- Steadies the upper part of a small upright scrubber that rides on the tail of a larger one. Its wheels carry its weight; a rubber strap pulls it forward into the cradle.
- Datum: the larger machine's tail face and its centre line.
- Notch in the tail: a plastic moulding, 92 mm wide and 51.7 mm deep at the cradle's middle, open at top and bottom. The tail face leans forward by 2°; the notch's floor is upright. Its inner corners have a radius of 14 mm, its rim 6.5 mm.
- Screws: four M6 inserts at ±68 mm across and ±14 mm in height, about a middle 35 mm under the moulding's top. The moulding's shrinkage shifts them by up to 1.5 mm each. The upper two also hold the strap.
- What it receives: a stem 40 mm wide and 43 mm deep, with a tank about 98 mm wide behind it.
- Load: 200 N sideways in a jolt.
- Wet, rubbed at every docking, in plain sight. 150 a year.

The stem would wear and crack the edges of a plastic notch, so metal lines it. A strip 52 mm high is bent into a trough with an ear on each side. It is 88 mm wide outside, with 2 mm of play per side in the notch, and 48 mm deep. It ends 3.7 mm short of the notch's floor at mid-height, but only 2.85 mm at the upper edge, as it leans with the tail.

It needs that play to go in surely. Shrinkage that shifts a screw by 1.5 mm, 69 mm from the middle, also draws each side of the notch in by 46 × 1.5/69 = 1.0 mm, and makes it 51.7 × 1.5/69 = 1.1 mm shallower. A trough 90.6 mm wide and 50 mm deep would have only 0.7 mm at each side and 0.85 mm at the upper edge. With outer corners of 11 mm radius it would bite 0.15 mm into those of the notch even without shrinkage.

The bends have 7.5 mm inside, as aluminium 5052-H32 wants 1.5 times its thickness; at 6 mm it may crack.

Inside, 78 mm lets the stem enter without aiming. The tank behind is wider and comes to rest near the trough's rounded mouth, where the strap holds it.

Rubbing will go through the paint in time. I take aluminium, which doesn't bleed rust there. At 5 mm it is stiff: 200 N at the full depth of 48 mm gives 9,600/217 = 44 MPa, against a yield of about 190.

The four holes are slots with 3 mm of travel that point to the middle, because the moulding shrinks that way. Laser and brake make the part without a tool.

The model, in OpenSCAD:

```openscad
/*
Cradle.

The origin lies on the tail face, on the centre line and at the cradle's mid-height; x points across, y up along the face, z out of it.
HOUSING_REAR and NOTCH_BACK count from the larger machine's rear axle, LID_LOW and CRADLE_Z from the floor.
*/

$fn = 96;
eps = 0.01;

LID_LOW = 707;
HOUSING_REAR = 181;
HOUSING_RAKE = 2;
NOTCH_BACK = 116;
NOTCH_HALF = 46;
TRIM_PLAY = 3;
CRADLE_Z = 1087;
CRADLE_SCREW = [68, 14];

function housing_rear(z) = HOUSING_REAR - (z - LID_LOW) * tan(HOUSING_RAKE);

CRADLE_DEEP = round(housing_rear(CRADLE_Z) - NOTCH_BACK - 4);
CLEAR_6 = 6.6;

thickness = 5;
radius = 7.5;  // inside each bend
width = 52;
ear = CRADLE_SCREW[0] + 16;
half = NOTCH_HALF - 2;  // shrinkage draws each side of the notch in by up to 1

// The area above the sheet's lower face, with its bends rounded; it runs on past the ears.
module above_sheet() {
    margin = 30;
    offset(r = -radius) offset(delta = radius)
        offset(r = radius + thickness) offset(delta = -radius - thickness)
            union() {
                translate([-ear - margin, 0])
                    square([2 * (ear + margin), 2 * margin]);
                translate([-half, -CRADLE_DEEP])
                    square([2 * half, CRADLE_DEEP + margin]);
            }
}

// The section of bent sheet, cut off at the ends of the ears.
module strip() {
    intersection() {
        difference() {
            above_sheet();
            offset(delta = -thickness) above_sheet();
        }
        translate([-ear, -CRADLE_DEEP - 1])
            square([2 * ear, CRADLE_DEEP + 1 + 2 * thickness]);
    }
}

// Slots for a moulding's screws; they point to the middle of the pattern, as it shrinks.
module shrink_slots(screw, width, start, end, travel = TRIM_PLAY) {
    for (x = [-screw[0], screw[0]], y = [-screw[1], screw[1]]) {
        point = [x, y];
        play = point / norm(point) * travel / 2;
        translate([0, 0, start])
            linear_extrude(end - start)
                hull()
                    for (side = [-1, 1])
                        translate(point + side * play) circle(d = width);
    }
}

difference() {
    rotate([90, 0, 0])
        linear_extrude(width, center = true) strip();
    shrink_slots(CRADLE_SCREW, CLEAR_6, -eps, thickness + eps);
}
```
